We need a support that carries the lower edge of a sweeper's plastic covers from the chassis. One design should serve six places on each machine, 1,800 a year.

Take the top face of the cover's metal tab as height zero and the steel rail's upright face as the other datum. The tab is 50 mm wide and is held by an M6 screw from below, 36 mm out from the rail. The cover's skin is 90 mm out.

- At four places the rail's side runs from 78 to 138 mm up, and a deck plate closes the space at 138 mm.
- At two places you meet a rail's end, 30 mm wide, which starts 120 mm up.

Someone may lean on the cover with 150 N, inward or downward. It lives outdoors, in spray and grit.

One part has to reach two rail heights, so the upright's length settles first. At 136 mm it laps the side rails by 58 mm and stays 2 mm under the deck. On the higher rail ends it still laps 16 mm for a weld.

It is an L of 5 mm S235, laser-cut, folded once, welded on and powder coated. The width of 50 mm matches the cover's tab. The worst case is 150 N inward at a rail end. The cover's pad sits 15 mm below the tab's top face, so that is 150 × 135 mm = 20 N m on a 50 × 5 section, about 97 MPa. A downward push at the skin gives 13.5 N m, which is less.

The foot reaches 50 mm out and has a tapped M6 hole at 36 mm. The 5 mm sheet gives that thread five turns, so no loose nut is needed where nobody can reach one.

CAD program (build123d, mm):

```python
"""Stay."""

from build123d import *

TOP = (Align.CENTER, Align.CENTER, Align.MAX)
BEND = 1.25  # inside radius of a fold, in thicknesses
PAD = (18, 50, 3)
STAY_T = 5
STAY_H = 136
STAY_HOLE = 36


def bore(d, depth, places):
    """Holes in the part that is open, from places whose z points out of it."""
    with Locations(*places):
        Cylinder(d / 2, depth, align=TOP, mode=Mode.SUBTRACT)


def folded(thickness, *points):
    """The section of a folded sheet, from the corners of its middle line."""
    with BuildSketch(mode=Mode.PRIVATE) as section:
        with BuildLine():
            FilletPolyline(*points, radius=(BEND + 0.5) * thickness)
        trace(line_width=thickness)
    return section.sketch


def strip_of(thickness, width, *points):
    """Starts the part that is open: a sheet folded in the XZ plane, reaching equally to both sides."""
    extrude(Plane.XZ * folded(thickness, *points), amount=width / 2, both=True)


with BuildPart() as stay:
    strip_of(STAY_T, PAD[1], (STAY_T / 2, STAY_H), (STAY_T / 2, STAY_T / 2), (STAY_HOLE + 14, STAY_T / 2))
    bore(6, STAY_T, [Pos(STAY_HOLE, 0, STAY_T)])

result = stay.part
```
